The stem joins a soap pump's head to its piston, carries soap up through itself and holds the outlet valve. Heights are from the lower end of the fixed sleeve that guides it. That sleeve is 10.3 mm in bore at zero, narrows upward by 0.6° a side over 15.5 mm, and its 12.3 mm end face is the top stop. A fixed post stops the stem at -18.5 after 10 mm of travel. The piston's hub, 7.2 mm in bore, sits from -1.5 to -7.1. The head's socket runs from 26.5 to 33.5, is 9.25 mm at its foot and narrows upward by 0.6° a side, with a groove 0.2 mm deep at 29.5. A 4 mm glass ball must lift 1.8 mm, to a pin at 33.3. Loads are 100 N down, 50 N up and 1.6 N m of bending from the spout. Make 300,000 a year.

PP suits a sliding, soap-wet tube with a snap on it, and moulding forms the valve seat in the same shot. The shank is 10 mm at the bottom and tapers by the sleeve's own 0.6°, so the play is an even 0.3 mm at rest.

Bending settles the wall. With the stem down, the section at the sleeve's top is 9.5 mm outside and 4.3 mm inside: 1,614 N mm / 80 mm³ = 20 MPa.

A flange 12.4 mm across and 1.5 mm thick meets the sleeve at the top and bears on the piston below. The foot ends at -8.5, which leaves 10 mm to the post.

At the top, the passage closes to a 2.8 mm throat under a 35° seat. Three ribs guide the ball and let soap pass between them. Outside, the shank is 0.2 mm tight in the head's socket, and a 0.2 mm ridge clicks into its groove.

CAD program (OpenSCAD, mm):

```openscad
// Stem. Origin: the underside of the stop flange, 1.5 mm below the sleeve's lower end at rest.
//
// STEM_TOP, the constants in _Z and the heights that shank takes count from a level 62.5 mm below the sleeve's lower end.

$fn = 96;

EPS = 0.01;
WALL = 1.2;
DRAFT = 0.6;  // degrees, on moulded walls
BEAD_RAMP = 2.2;  // the lead-in of the snap ridge, whose catch lies at 45 degrees
PLAY = 0.3;
LEAD_IN = 0.3;
SEAT_ANGLE = 35;
LIFT = 1.8;
CAGE_RIBS = 3;
CAGE_RIB_T = 0.8;
OUTLET_BALL = 4;
OUTLET_THROAT = 2.8;
OUTLET_Z = 90.5;
PISTON_Z = 51;
PISTON_H = 10;
STEM_D = 10;
STEM_BORE = 5;
STEM_TOP = 96;
STOP_D = 12.4;
STOP_T = 1.5;
FOOT_D = 7.5;
FOOT_H = 7;
VALVE_BORE = 6.2;
RIDGE = 0.2;
RIDGE_Z = 92;
STOP_Z = PISTON_Z + PISTON_H;

// The diameter that d reaches over a length of draft; a negative length narrows it.
function drafted(d, length) = d + 2 * tan(DRAFT) * length;

// The stem's diameter at a height.
function shank(z) = drafted(STEM_D, STOP_Z + STOP_T - z);

// The height at which a ball seat that starts at z is d across.
function seat_z(throat, z, d) = z + (d - throat) / 2 / tan(SEAT_ANGLE);

OUTLET_BALL_Z = seat_z(OUTLET_THROAT, OUTLET_Z, 0) + OUTLET_BALL / 2 / sin(SEAT_ANGLE);

// Draws a half section through [diameter, height] rows, to be revolved about z.
module half_section(rows) {
    polygon([
        [0, rows[0][1]],
        for (row = rows) [row[0] / 2, row[1]],
        [0, rows[len(rows) - 1][1]]
    ]);
}

// Rows of a drafted round that is d across at its start, and narrows (or, with way 1, widens) to its end.
function taper(d, start, end, way = -1) =
    [[d, start], [drafted(d, way * abs(end - start)), end]];

// Ribs that lead a ball back to its seat, and leave the soap room to pass between them.
module cage(ball, centre, wall_d) {
    length = (wall_d + WALL - ball) / 2 - PLAY;
    height = ball / 4 + LIFT + WALL / 2;
    for (i = [0 : CAGE_RIBS - 1])
        rotate([0, 0, i * 360 / CAGE_RIBS])
            translate([ball / 2 + PLAY + length / 2, 0, centre - ball / 4])
                linear_extrude(height = height, scale = [
                    drafted(length, -height) / length,
                    drafted(CAGE_RIB_T, -height) / CAGE_RIB_T
                ])
                    square([length, CAGE_RIB_T], center = true);
}

// Rows of a snap bead on a diameter: a sloping catch from z, and a lead-in above it.
function bead(d, height, z) =
    [[d, z], [d + 2 * height, z + height], [d - height, z + height + BEAD_RAMP]];

top = STEM_TOP - STOP_Z;
throat = OUTLET_Z - STOP_Z;

// passage and outlet seat
module passage() {
    half_section([
        [STEM_BORE, -FOOT_H - EPS],
        each taper(STEM_BORE, -FOOT_H, throat - 2 * WALL),
        [OUTLET_THROAT, throat - WALL],
        [OUTLET_THROAT, throat],
        each taper(VALVE_BORE, seat_z(OUTLET_THROAT, throat, VALVE_BORE), top + EPS, 1)
    ]);
}

rotate_extrude()
    difference() {
        union() {
            // stop flange and shank
            half_section([
                [STOP_D, 0],
                [STOP_D, STOP_T],
                each taper(STEM_D, STOP_T, top - LEAD_IN),
                [shank(STEM_TOP) - 2 * LEAD_IN, top]
            ]);
            // foot, for the piston
            half_section([
                each taper(FOOT_D, 0, -FOOT_H + LEAD_IN),
                [drafted(FOOT_D, -FOOT_H) - 2 * LEAD_IN, -FOOT_H]
            ]);
            // ridge, for the head
            half_section(bead(shank(RIDGE_Z), RIDGE, RIDGE_Z - STOP_Z));
        }
        passage();
    }
cage(OUTLET_BALL, OUTLET_BALL_Z - STOP_Z, VALVE_BORE);
```
